Background: eight lights hang under a flat ring on an underwater crawler. Each must shine outward and down, 30° from the vertical, and come off by itself on deck.

Requirements, measured from the light's middle on the ring's underside:
- Ring band 44 wide; M4 × 20 screws come down through its 12 mm at 16 each side of the middle, spaced 0 and ±17 along the band.
- Socket in the middle: hexagon 13 across flats, 3 high, then a pin 7 across that ends 10 down.
- Mating plug insert: 16 across, 9.5 long, potted in.
- Light module: 36 across, 11 thick, potted in, 5 W, with two thin leads to the plug.
- Sea water to 80 m.
- 40 a year.

A mitre cut makes the 30° by itself. The block is sawn from 6061-T6, 60 long and 40 wide, 20 high on the outer side and 43 on the inner. Aluminium also carries the 5 W into the water.

The sloping face is 46 wide, so a 36 mm seat in its middle would leave 5 mm at each edge. The seat is 8 deep, which holds the module firmly and lets its front stand out by 3. But it sinks square to the slope, toward the block's inner side, and from the middle it would leave only 0.4 mm of wall there at its floor: a saw cut slightly off would open it to the sea. So the seat lies 2 mm along the slope toward the outer side, which leaves 2.1 mm of wall at the inner side and 3.1 at the outer.

From the top, a 16 mm seat goes down 13. The plug insert fills the lower 9.5 and the socket's hexagon fits into the rest, so the top lies flat on the ring. Between this seat and the light's seat 4 mm of metal remains, pierced only by a 9 mm hole for the leads.

Six blind M4 threads take the screws 8 mm deep.

The model, in build123d:

```python
"""Lamp housing."""

from math import cos, radians, sin, tan
from types import SimpleNamespace as Sizes
from build123d import *

PITCH = {3: 0.5, 4: 0.7, 5: 0.8, 6: 1, 8: 1.25, 10: 1.5, 12: 1.75}
RING_BAND = 44
RING_ROW, LAMP_PITCH = RING_BAND / 2 - 6, 17  # screw rows each side of the band's middle
LAMP = Sizes(long=60, wide=40, low=20, tilt=30, d=36, sunk=8, high=11, wire=9, shift=2)
LAMP_PLUG = Sizes(d=16, sunk=13, long=9.5)
LANCE_CLAMP = Sizes(s=46, long=24, wide=30, under=20, ear=(12, 25), pivot=108, end=12)


def facing(origin, z_dir, x_dir=None):
    return Plane(origin, x_dir=x_dir, z_dir=z_dir).location


def drill_point(d, depth):
    return (d, -depth), (0, -depth - d / 2 / tan(radians(59)))


def cavity(*wall):
    """A round hole that runs down from each location; its wall is a list of (diameter, z)."""
    corners = [(0, 0), *wall] + ([(0, wall[-1][1])] if wall[-1][0] else [])
    section = Face(Wire.make_polygon([(d / 2, 0, z) for d, z in corners]))
    BasePartObject(Solid.revolve(section, 360, Axis.Z), mode=Mode.SUBTRACT)


def plain_hole(d, depth):
    cavity((d, 0), (d, -depth))


def tapped_hole(thread, grip):
    """Blind, for a screw that goes `grip` deep: tapped 1.5 pitches further, drilled 2 more."""
    pitch = PITCH[thread]
    core, tapped = round(thread - pitch + 0.01, 1), round(grip + 1.5 * pitch + 0.04, 1)
    cavity((thread, 0), (thread, -tapped), (core, -tapped), *drill_point(core, tapped + 2 * pitch))


LAMP_SCREWS = [(x, y) for x in (-RING_ROW, RING_ROW) for y in (-LAMP_PITCH, 0, LAMP_PITCH)]
LAMP_DROP = LAMP.wide * tan(radians(LAMP.tilt))
# The light's seat sinks toward the inner side, so it starts off the slope's middle, toward the outer side
LAMP_FACE = facing((0, 0, -LAMP.low - LAMP_DROP / 2), (sin(radians(LAMP.tilt)), 0, -cos(radians(LAMP.tilt))), (0, 1, 0)) * Pos(0, LAMP.shift)
HERE = Location()


def point(place, x=0, y=0, z=0):
    return [round(v, 3) for v in (place * Pos(x, y, z)).position]


grip = Pos(0, 0, LANCE_CLAMP.s)


def thread(male, d, pitch, start, end, place=HERE):
    return {"male": male, "d": d, "pitch": pitch, "from": point(place, z=start), "to": point(place, z=end)}


half = LAMP.wide / 2
with BuildPart() as housing:
    with BuildSketch(Plane.XZ):
        Polygon((-half, 0), (-half, -LAMP.low - LAMP_DROP), (half, -LAMP.low), (half, 0), align=None)
    extrude(amount=LAMP.long / 2, both=True)
    with Locations(LAMP_FACE):
        plain_hole(LAMP.d, LAMP.sunk)
    cavity((LAMP_PLUG.d, 0), (LAMP_PLUG.d, -LAMP_PLUG.sunk), (LAMP.wire, -LAMP_PLUG.sunk), (LAMP.wire, -LAMP.low - LAMP_DROP / 2))
    with Locations(LAMP_SCREWS):
        tapped_hole(4, 8)

result = housing.part
```
